Under the floor of a wearable robot's platform hangs a servo holder, 6 mm below the floor so that the swinging arm clears it. Something has to fill that gap where the two are screwed together. Positions run from the arm's swing axis, x to the rear. Four M4 screws pass down at (28, ±26) and (45, ±38) mm. Four M2.5 servo screws with 6 mm washers are dropped in and tightened from above at (30, ±17.3) and (45.3, ±11). The floor ends at x = 64, and side walls stand at y = ±50. Ahead of x = 20 the space belongs to the arm. The joint carries about 16 N of weight and, if the arm's stay wire goes slack, 4.7 N m that tips the front down. Two are needed a year.

This is a packing piece in compression, so flat sheet does it. ABS 6 mm thick fills the gap in one layer, and a router with a 4 mm cutter makes outline and holes in one clamping. It must not go on a laser: ABS this thick melts and chars, and its fumes contain hydrogen cyanide. Printing would take longer and give a less even thickness.

One plate is better than four loose sleeves. When the arm tips the front down, the holder's rear presses up against the floor, and the plate spreads that over its area back to x = 64. It also cannot be lost or left out at one screw.

The rear part is 98 mm wide, which leaves 1 mm to each side wall. At the front a narrower nose, 64 mm wide, reaches to x = 22 and supports the first pair of M4 screws.

The M4 holes are 4.5 mm. The four servo holes are 7 mm, so that screw, 6 mm washer and key all pass through, and the servo can be released with the plate in place.

The part in FreeCAD (millimetres):

```python
"""Spacer plate."""

import FreeCAD as App
import Part
from FreeCAD import Vector

SHEET = 6  # black ABS sheet of the structure
CLEAR = {2: 2.2, 2.5: 2.8, 3: 3.4, 4: 4.5, 5: 5.5}  # clearance holes
LARGE = dict(width=40.2, length=61.1, nose=13, flange=17, panel=20.5, face=23, horn=28, circle=22, screw=2.5, boss=10,
             holes=[(30, -17.3), (30, 17.3), (45.3, -11), (45.3, 11)], panel_x=(19, 41), panel_w=28, socket_x=33)
PLATFORM_X, PLATFORM_L, PLATFORM_Y = -4, 136, 50
BOLT_AT = 49
BOLTS_X = (PLATFORM_X - BOLT_AT, PLATFORM_X + BOLT_AT)
CORNER_HOLE = 12
HOLDER_X, HOLDER_NOSE_X, HOLDER_NOSE_Y = (34, 102), 22, 32
KEY_HOLE = 7  # through floor and spacer, to reach the four servo screws from above
NOSE_SCREWS = [(28, -26), (28, 26)]
REAR_FLOOR_SCREWS = [(BOLTS_X[1], s * (PLATFORM_Y - CORNER_HOLE)) for s in (-1, 1)]


def holder(back):
    points = [
        (HOLDER_NOSE_X, -HOLDER_NOSE_Y),
        (HOLDER_X[0], -HOLDER_NOSE_Y),
        (HOLDER_X[0], -PLATFORM_Y),
        (back, -PLATFORM_Y),
        (back, PLATFORM_Y),
        (HOLDER_X[0], PLATFORM_Y),
        (HOLDER_X[0], HOLDER_NOSE_Y),
        (HOLDER_NOSE_X, HOLDER_NOSE_Y),
    ]
    outline = Part.makePolygon([Vector(x, y, 0) for x, y in points + points[:1]])
    solid = Part.Face(outline).extrude(Vector(0, 0, SHEET))
    corners = [e for e in solid.Edges if e.BoundBox.ZLength > SHEET / 2]
    return solid.makeFillet(3, corners)


def hole(x, y, diameter):
    return Part.makeCylinder(diameter / 2, SHEET + 2, Vector(x, y, -1))


plate = holder(PLATFORM_X + PLATFORM_L / 2)
plate = plate.common(Part.makeBox(300, 2 * PLATFORM_Y - 2, SHEET, Vector(-150, 1 - PLATFORM_Y, 0)))

holes = [hole(x, y, CLEAR[4]) for x, y in NOSE_SCREWS + REAR_FLOOR_SCREWS]
holes += [hole(x, y, KEY_HOLE) for x, y in LARGE["holes"]]
plate = plate.cut(holes)

result = plate
Part.show(result)
```
